The front wheel of each track is held by a fork that slides in the frame beam. This part is the fork's sliding stem; 200 a year.

Datum is the beam's mouth with the track taut. The beam's bore is raw tube with its inner seam scarfed, nominally 70 wide and 50 high, but up to 1.8 off in width and 1.6 in height. It is bowed by up to 0.7, and welding may pull it by another 0.5. Liners in the mouth will be picked to leave the stem 0.6 of play.

The stem's front end meets a cross plate 80 ahead of the mouth. The wheel's axle is 241 ahead. From taut, the fork moves 80 back and 20 forward; an M10 screw through one side wall, 223 behind the mouth, must stop it at 20 forward.

Ground load at the axle is 6 kN. A stone adds a couple of 25.7 kN × 70 mm, which bends the other way. Grease and mud are both present.

A close fit in that bore would jam, so I leave 3 mm of play and let the mouth liners do the guiding. The stem is 70 x 50 x 6 tube in S355, milled on all four faces to 67 x 47. Milling gives true faces for the liners, and the thick raw wall leaves 4.5 afterwards.

At 20 forward, 6 kN acts 261 from the mouth: 120 MPa over 13,000 mm³. The stone's couple alone gives 138 MPa. They oppose each other, and yield is 355.

The length is 450. That keeps 350 inside the beam at full reach, so the tail's reaction is 6 × 261 / 350 = 4.5 kN.

The stop slot goes through one side wall only, at mid-height, where vertical bending is least. It is 112 long and 14 wide. Its end meets the screw at 20 forward; at 80 back, 2 mm is left. The 2 mm above and below the screw keeps the ground load off it.

The model, in OpenSCAD:

```openscad
/* Fork tube. Milled on four faces to pass clear through the welded beam. It bears only at its tail and on the shims in the beam's mouth,
which carry the idler's ground and side loads; the slot's flanks stay off the stop screw.

x runs forward and z up. x = 0 is the middle of the tube's length, 145 behind the beam's mouth with the track taut.
BEAM_FRONT, CROWN_X, SLIDE_X and STOP_X are measured from midway between the axles of the track's end wheels. */

$fn = 96;
eps = 0.01;

SLIDE = [70, 50, 6];
BEAM_FRONT = 788;
TAKE_IN = 80;  // drawn back to fit the track
RESERVE = 20;  // left for stretch and wear
SLIDE_L = 450;
SLIDE_PLAY = 3;  // in all, between the fork tube and the beam's raw bore: room for the tube's tolerance, its bow and the pull of the welds
CROWN_X = BEAM_FRONT + TAKE_IN;
SLIDE_X = CROWN_X - SLIDE_L / 2;
STOP_X = 565;
STOP_D = 10;
STOP_SLOT_W = 14;
STOP_SLOT = [STOP_X - STOP_D / 2 - RESERVE - SLIDE_X, STOP_X + STOP_D / 2 + TAKE_IN + 2 - SLIDE_X];  // from, to, along the fork tube

module rounded_rectangle(width, height, r) {
    offset(r = r)
        square([width - 2 * r, height - 2 * r], center = true);
}

// Rectangular tube along x.
module tube(size, length) {
    width = size[0];
    height = size[1];
    wall = size[2];
    rotate([90, 0, 90])
        linear_extrude(length, center = true)
            difference() {
                rounded_rectangle(width, height, 2 * wall);
                rounded_rectangle(width - 2 * wall, height - 2 * wall, wall);
            }
}

module stop_slot() {
    rear = STOP_SLOT[0];
    front = STOP_SLOT[1];
    rotate([-90, 0, 0])
        linear_extrude(SLIDE[0])
            hull()
                for (x = [rear + STOP_SLOT_W / 2, front - STOP_SLOT_W / 2])
                    translate([x, 0])
                        circle(d = STOP_SLOT_W);
}

difference() {
    intersection() {
        tube(SLIDE, SLIDE_L);
        cube([SLIDE_L + 2 * eps, SLIDE[0] - SLIDE_PLAY, SLIDE[1] - SLIDE_PLAY], center = true);
    }
    stop_slot();
}
```
